A radiation screen near 55 K surrounds a magnet's coils in vacuum; it has an inner barrel with a bore of 1,744 mm and an outer one 2,086 across, and a ring at each end joins them and leads the inner barrel's heat to the outer, which alone is cooled. The lower ring lies on the 80 mm collars of six supports at a radius of 955: it is lowered over their round heads of 60, and then surrounds blades 60 wide and 5 thick that face the axis, past which it shrinks by up to 4. Wrapped insulation leaves room from 1,730 to 2,112 across, the space inside the screen must be pumped out through the upper end, and 60 are needed a year.

The ring is a heat path first, so it is nearly pure aluminium, which at 55 K conducts far better than the stronger alloys. The load is small: a screen of about 140 kg on six collars. A flat laser-cut ring 4 thick does it.

It measures 2,098 outside and 1,732 inside. That leaves a ledge of 6 beyond each barrel for a weld, and stays within the insulation.

Six slots of 70 x 60.6 point toward the axis. Their width lets the supports' heads through, guides the blades with 0.3 on each side, and leaves nearly 10 of each collar to rest on. Their length gives the blades about 7 of travel. In round holes of 60.6 the blades' corners would touch after 2.4, before the screen had finished shrinking.

The upper ring is cut the same. No supports pass there, and the open slots let the space be pumped.

The part in CadQuery (millimetres):

```python
"""Screen end ring. Below, it lies greased on the supports' collars, and its slots let it shrink; above, the room is pumped through them."""

import cadquery as cq

SUPPORT_D = 60
SCREEN_IN = 1744
SCREEN_OUT = 2086
SCREEN_T = 4

result = (
    cq.Workplane("XY")
    .circle((SCREEN_OUT + 12) / 2)
    .circle((SCREEN_IN - 12) / 2)
    .extrude(SCREEN_T)
    .polarArray(955, 0, 360, 6)
    .slot2D(SUPPORT_D + 10, SUPPORT_D + 0.6)
    .cutThruAll()
)
```
